- Middle eye of a hinge that joins a battery box to the front of a skate's frame. Two hinges a skate, 400 eyes a year.
- Datum: the axis of the hinge pin, which is 10 mm in diameter and horizontal.
- The frame's flat steel face lies 14 mm behind the axis.
- The box's back wall lies 14 mm in front of it when level. It is backed by a stiff plate up to 28 mm above and below the axis.
- The box's own two eyes leave 9 mm between them.
- The box must swing 5° up and down as the floor varies, and go no further.
- When the skate is lifted, the box hangs from the hinges: about 150 N and 20 N m on each.
- Dirt and paint get into the joint.

The eye can also be the stop, which saves a separate piece. I make its front end square, 50 mm high, and let it reach 12 mm past the pin. That leaves 2 mm to the box's wall when level. With 2 mm corner radii, a corner meets the wall at almost exactly 5°, up or down, and lands where the wall is backed.

When the box hangs, 20 N m on a corner about 23 mm from the axis is roughly 0.9 kN, which is little for 6 mm of S355. Six millimetres also leaves 1.5 mm on each side between the box's eyes, for paint and welding scatter.

The hole is 10.5 mm, so that a painted eye still takes the 10 mm pin. The back end is straight and is welded to the frame along its full height. The whole outline is one laser cut, and tumbling takes off the burrs.

The part in OpenSCAD (millimetres):

```openscad
// Frame lug. z is the hinge pin's axis, x points to the box, and y is the height.

$fn = 96;

BAY_Y = 220;
BOX_BACK = -248;
PIVOT_Y = (BOX_BACK - BAY_Y) / 2;
PIVOT_D = 10;
PIVOT_LUG_T = 6;
PIVOT_LUG_SIZE = [26, 50];
CORNER_R = 2;
eps = 0.01;

long = PIVOT_LUG_SIZE[0];
high = PIVOT_LUG_SIZE[1];

module outline() {
    translate([-(PIVOT_Y - BOX_BACK), 0])
        hull() {
            translate([0, -high / 2])
                square([long - CORNER_R, high]);
            for (side = [-1, 1])
                translate([long - CORNER_R, side * (high / 2 - CORNER_R)])
                    circle(r = CORNER_R);
        }
}

module lug() {
    difference() {
        linear_extrude(height = PIVOT_LUG_T, center = true)
            outline();
        cylinder(r = PIVOT_D / 2 + 0.25, h = PIVOT_LUG_T + 2 * eps, center = true);
    }
}

lug();
```
